A pin of 70 mm holds each end of a loader's steering cylinders between two lugs. It must neither creep out nor turn in them. Please design what secures it; 480 a year.

The pin's end is flush with the upper lug's face. Everything is centred on the pin:
- In the pin: two M10 threads on a 45 mm circle, and a grease nipple in the middle, 17 mm across flats, which must stay reachable with a grease gun.
- In the lug: four M12 threads on a 105 mm circle, at 45° to the line of the M10 pair.
- The lug's edges lie 70 mm from the centre.

The cylinder pushes with 245 kN. As its greased eye swings, it can drag the pin round with about 0.9 kNm. The place is wet and gritty.

A flat disc bolted to both pin and lug stops creep and rotation with one piece. It is laser-cut from S355 and zinc plated, since it comes off for repairs and paint would be scraped away under the bolt heads.

The M10 pair is the hard-worked one. 0.9 kNm on a 45 mm circle is about 20 kN a bolt. Against a 10 mm plate that presses with 200 MPa; at 5 mm it would be 400 MPa, above the steel's yield. So the disc is 10 mm thick. The M12 bolts, further out, see about 4 kN each.

The outside is 135 mm, which covers the M12 holes and stays inside the lug's edges. A 24 mm hole in the middle clears the nipple's hexagon, 19.6 mm over its corners, and still leaves metal beside the M10 holes. The bolt holes have normal clearance, so the laser cuts them to size.

CAD program (OpenSCAD, mm):

```openscad
/* Steering keeper. */

$fn = 192;

CLEAR_10 = 11;
CLEAR_12 = 13.5;
NIPPLE_WAY = 24;
STEER_FLANGE = [135, 10, 105];
STEER_END = 45;

eps = 0.01;

module circle_of(count, d, start = 45) {
    for (k = [0 : count - 1])
        rotate([0, 0, start + 360 * k / count])
            translate([d / 2, 0, 0])
                children();
}

module opening(d, t) {
    translate([0, 0, -eps])
        cylinder(h = t + 2 * eps, d = d);
}

module keeper(flange, bolt_clear, end_clear) {
    t = flange[1];
    difference() {
        cylinder(h = t, d = flange[0]);
        opening(NIPPLE_WAY, t);
        circle_of(4, flange[2])
            opening(bolt_clear, t);
        circle_of(2, STEER_END, 0)
            opening(end_clear, t);
    }
}

keeper(STEER_FLANGE, CLEAR_12, CLEAR_10);
```
